This block closes the end of a linear axis away from the motor and holds its drive screw endwise. x is from the frame's end face, y from mid-width, z from the base.

- Thrust bearing, 34 mm outside, from x 2.5 to 22.5, axis at z 25.5: 5,000 N either way. A threaded cover, M36 × 1.5 and 14.5 mm long, clamps it from outside.
- Frame, 110 × 49 mm: M5 threads at y ±48, z 7 and 44.5, placed only to some tenths. The bearing must line up with the screw's nut within 0.02 mm. There is metal for 6 mm pins at y ±14.75, z 5.
- Top cover: M4 threads at y ±13.5, z 44.5.
- Two 14 × 1 mm strips, threaded in last, turn on 42 mm rollers at x 8.2, y ±33, z 24.5. Axles: 28 mm long, ends 3.6 mm thick, M3 holes 22 mm apart.
- Buffers, 8 mm across and 6.2 long, at y ±19, z 38.5, stand 1.2 mm proud. A 9.4 mm ring round each grips its 9 mm hole.

Deep pockets and a precise bore in one piece call for milling, in two set-ups, from 6061-T6. It is then black anodised.

The bearing sits against a 2.5 mm lip, which takes inward thrust at 5,000/(π·34·2.5) = 19 MPa in shear. The M36 thread behind it lets the cover take outward thrust. The boss is 37 mm thick to hold both; the rest is 33 mm.

The M5 holes are 5.8 mm wide, so the block can shift until the nut has centred it. Two 6 mm dowel holes, finished together with the frame, then fix it. Its underside stands 0.4 mm above the base, so it never carries the axis.

The roller pockets end in 45° ramps that turn a pushed strip round the roller. Ports in the outer face let a hook help it on. The pockets leave only 0.8 mm of metal below them, which I accept because the axle loads go into the slots beside them.

The part in CadQuery (millimetres):

```python
"""Idle end block."""

import math
import cadquery as cq

WIDTH = 110
HEIGHT = 49
SIDE = WIDTH / 2
AXIS_Z = 25.5
LEAD_IN, THREAD_EDGE, BORE_EDGE = 0.3, 0.2, 0.5  # chamfers of holes, threads and bearing bores
DRILL_POINT = 118
PITCH = {2.5: 0.45, 3: 0.5, 4: 0.7, 5: 0.8, 10: 1, 30: 1, 36: 1.5}
CORE = {3: 2.5, 4: 3.3, 5: 4.2, 30: 29, 36: 34.5}
CLEAR = {3: 3.4, 4: 4.5, 5: 5.8}  # the M5 holes are wide, since the frame's screw ports lie as extruded
TAP_ROOM = 1.5
LAND_Y = 33  # centre line of the strips and rollers
STRIP_Z = 45.5
ROLLER_D = 42
ROLLER_Z = STRIP_Z - ROLLER_D / 2
ROLLER_DEPTH = 8.2  # the axle's distance from the block's inner face
AXLE_FLATS = 3.6
AXLE_SCREW_PITCH = 22
BASE_RELIEF = 0.4
CORNER_Y, CORNER_ZS = 48, (7, 44.5)  # M5 end block screws
DOWEL_D, DOWEL_Y, DOWEL_Z = 6, 14.75, 5  # two H7 holes through each end block, reamed with the frame once the block is centred on the screw
COVER_SCREW_Y, COVER_SCREW_Z = 13.5, 44.5
BLOCK_T = 33
IDLE_T = 37
BOSS_W = 53
BLOCK_EDGE = 0.5
BLOCK_FOOT_EDGE = 1.5
RELIEF_X, RELIEF_Y, RELIEF_ZS, RELIEF_R = 27.5, 41.5, (14.5, 37.5), 5
COVER_CBORE_D, COVER_CBORE = 7.6, 6.7  # sinks the cover screws' heads into the boss
END_PLUG_Y = 40
END_SEAT_D = 11.2
END_PLUG_T = 0.8
END_PORT_D = 8
END_PORT_DEPTH = 2.6
POCKET_W, POCKET_H, POCKET_R = 16.4, 46.6, 3.3  # roller pocket
POCKET_DEPTH, POCKET_RAMP = 30.8, 12.8  # it ends in two 45 degree ramps, which turn a pushed strip round the roller
AXLE_SLOT_W, AXLE_SLOT_L, AXLE_THREAD = 7, 29.4, 7.5
AXLE_SEAT = ROLLER_DEPTH + AXLE_FLATS / 2
BUFFER_Y = 19
BUFFER_Z = 38.5
BUFFER_HOLE_D = 9
BUFFER_SUNK = 5
RING_M = 36
RING_OVERRUN = 0.5  # a ring thread's core runs on so far past the face that the ring clamps
FIXED_D = 34
FIXED_W = 20
FIXED_X = 2.5
FIXED_LIP_D = 28
BOTH = (1, -1)


def turned(profile):
    """A solid of revolution about z, from its (radius, height) corners."""
    return cq.Workplane("XZ").polyline(profile).close().revolve(360, (0, 0, 0), (0, 1, 0))


def hole(*steps, lead=LEAD_IN, point=False):
    """What a stepped hole takes out below z = 0. steps: (diameter, depth); lead: its chamfer; point: it ends in the drill's cone."""
    r = steps[0][0] / 2
    profile = [(0, 0), (r + lead, 0), (r, -lead)] if lead else [(0, 0), (r, 0)]
    for k, (d, depth) in enumerate(steps):
        profile += [(d / 2, -steps[k - 1][1])] * bool(k) + [(d / 2, -depth)]
    d, depth = steps[-1]
    return turned([*profile, (0, -depth - point * d / 2 / math.tan(math.radians(DRILL_POINT / 2)))])


def drill_depth(m, thread):
    """A blind tapped hole is drilled three pitches deeper than its thread."""
    return thread + 3 * PITCH[m]


def tapped(m, thread, lead=THREAD_EDGE):
    return hole((m, thread), (CORE[m], drill_depth(m, thread)), lead=lead, point=True)


def facing(x, way):
    """A workplane across the module at x, whose normal is way * x; points on it are (y, z) when way is 1."""
    return cq.Workplane(cq.Plane((x, 0, 0), (0, way, 0), (way, 0, 0)))


def placed(cutter, x, way, spots):
    """Copies of a cutter at the spots of a facing workplane."""
    return facing(x, way).pushPoints(spots).eachpoint(lambda loc: cutter.val().moved(loc), True)


def pairs(y, *zs):
    return [(s * y, z) for s in BOTH for z in zs]


DOWELS = pairs(DOWEL_Y, DOWEL_Z)
AXLE_SCREWS = [(s * LAND_Y + t * AXLE_SCREW_PITCH / 2, ROLLER_Z) for s in BOTH for t in BOTH]


def roller_pocket():
    """What a roller pocket takes out above z = 0."""
    sections = [
        cq.Sketch().rect(POCKET_W, high).vertices().fillet(POCKET_R).moved(cq.Location(cq.Vector(0, 0, deep)))
        for deep, high in ((0, POCKET_H), (POCKET_DEPTH - POCKET_RAMP, POCKET_H), (POCKET_DEPTH, POCKET_H - 2 * POCKET_RAMP))
    ]
    return cq.Workplane("XY").placeSketch(*sections).loft(ruled=True)


def end_block(thick):
    """The block without its bearing bore; thick is the size over the boss."""
    flank = BOSS_W / 2 + thick - BLOCK_T
    plan = [(0, SIDE), (BLOCK_T - BLOCK_EDGE, SIDE), (BLOCK_T, SIDE - BLOCK_EDGE), (BLOCK_T, flank), (thick, BOSS_W / 2)]
    block = (
        cq.Workplane("XY", origin=(0, 0, BASE_RELIEF))
        .polyline([*plan, *[(x, -y) for x, y in reversed(plan)]])
        .close()
        .extrude(HEIGHT - BASE_RELIEF)
    )
    # bevels along the two lower edges
    block = block.cut(facing(0, 1).pushPoints(pairs(SIDE, BASE_RELIEF)).polygon(4, 2 * BLOCK_FOOT_EDGE).extrude(thick))
    # corner reliefs for the screw heads
    relief = cq.Workplane("XY").box(30, 30, thick, centered=(True, True, False)).edges("|Z").fillet(RELIEF_R)
    block = block.cut(placed(relief, RELIEF_X, 1, pairs(RELIEF_Y + 15, RELIEF_ZS[0] - 15, RELIEF_ZS[1] + 15)))
    # roller pockets
    block = block.cut(placed(roller_pocket(), 0, 1, pairs(LAND_Y, ROLLER_Z)))
    # slots for the axles
    block = block.cut(facing(0, 1).pushPoints(pairs(LAND_Y, ROLLER_Z)).slot2D(AXLE_SLOT_L, AXLE_SLOT_W).extrude(AXLE_SEAT))
    for x, way, spots, cutter in (
            (AXLE_SEAT, -1, AXLE_SCREWS, tapped(3, AXLE_THREAD, lead=0)),
            (0, -1, pairs(BUFFER_Y, BUFFER_Z), hole((BUFFER_HOLE_D, BUFFER_SUNK))),
            (0, -1, pairs(CORNER_Y, *CORNER_ZS), hole((CLEAR[5], RELIEF_X))),
            (thick, 1, pairs(COVER_SCREW_Y, COVER_SCREW_Z), hole((COVER_CBORE_D, COVER_CBORE), (CLEAR[4], thick))),
            (0, -1, DOWELS, hole((DOWEL_D, thick / 2), lead=BORE_EDGE)),
            (thick, 1, DOWELS, hole((DOWEL_D, thick / 2), lead=BORE_EDGE)),
            (BLOCK_T, 1, pairs(END_PLUG_Y, AXIS_Z), hole((END_SEAT_D, END_PLUG_T), (END_PORT_D, END_PORT_DEPTH), lead=THREAD_EDGE))):
        block = block.cut(placed(cutter, x, way, spots))
    return block


RING_L = IDLE_T - FIXED_X - FIXED_W  # the bearing cover reaches from the boss to the fixed bearing's outer ring
RING_CORE = RING_L + RING_OVERRUN
RING_THREAD = RING_CORE - TAP_ROOM * PITCH[RING_M]

blank, lip = end_block(IDLE_T), hole((FIXED_LIP_D, FIXED_X), lead=BORE_EDGE)
bore = hole((RING_M, RING_THREAD), (CORE[RING_M], RING_CORE), (FIXED_D, IDLE_T - FIXED_X), lead=BORE_EDGE)
lead_in = turned([(0, 0), (CORE[RING_M] / 2, 0), (FIXED_D / 2, -0.25), (0, -0.25)])  # lead-in of the bearing seat

result = (
    blank
    .cut(placed(bore, IDLE_T, 1, [(0, AXIS_Z)]))
    .cut(placed(lip, 0, -1, [(0, AXIS_Z)]))
    .cut(placed(lead_in, IDLE_T - RING_CORE, 1, [(0, AXIS_Z)]))
)
```
